- Carries current between the front of the last solar cell in a string and a collecting ribbon. Eleven of them share 6.33 A.
- The cell is 91 mm long in the wire's direction and 0.2 mm thick. Its front is minus and its back plus, so the wire may touch only the front.
- Measured from the cell's edge, the ribbon starts at 2 mm and is 5 mm wide, or starts at 3 mm and is 6 mm wide. One wire must suit both. The 6 mm ribbon also takes the same wires from a cell on its other side, in line with these, so each may lap it by less than 3 mm.
- The wire is soldered to the ribbon's rear face, which is level with the cell's back.
- Between the cell's front and the glass there is 0.5 mm, filled with clear film.
- Seen from the front, no bright line may be wider than 1 mm, and every covered strip of cell costs power.
- Daily heating and cooling within −40 to +85 °C.
- 132 million a year.

The wire has to change sides between ribbon and cell, so it is a straight wire with one kink. Soft tinned copper takes the kink and the solder.

Its section is 0.5 × 0.2 mm. Lying flat, it leaves 0.3 mm of film before the glass. Eleven wires cover 5.5 mm of the cell's width. Each carries 0.58 A; with the current building up along the cell, the loss is about 0.58² × 0.016 Ω / 3 = 1.8 mW a wire.

The kink steps 0.4 mm, one cell plus one wire thickness. It is centred 0.5 mm outside the cell and, bends included, is finished before the edge.

From the kink's centre, 5.3 mm runs toward the ribbon. It ends 4.8 mm from the cell's edge. That laps the near ribbon by 2.8 mm and the far one by 1.8 mm, where it ends 2.4 mm from the wire that comes from the other side. The other leg is 89 mm and stops 2.5 mm short of the cell's far edge.

The part in build123d (millimetres):

```python
"""Minus wire. Origin: the kink's centre, 0.5 mm outside the cell's edge, at half the cell's thickness; +y runs over the cell, +z to the back."""

from build123d import *

CELL_T = 0.2
WIRE_W, WIRE_T = 0.5, 0.2
WIRE_LEG, LEAD_LEG, KINK_RUN, KINK_R = 89, 5.3, 0.6, 0.5
ON_CELL = (CELL_T + WIRE_T) / 2
leg = LEAD_LEG

with BuildPart() as wire:
    with BuildLine(Plane.YZ):
        FilletPolyline((-leg, ON_CELL), (-KINK_RUN / 2, ON_CELL), (KINK_RUN / 2, -ON_CELL), (WIRE_LEG, -ON_CELL), radius=KINK_R)
    with BuildSketch(Plane.XZ.offset(leg)), Locations((0, ON_CELL)):
        Rectangle(WIRE_W, WIRE_T)
    sweep()

result = wire.part
```
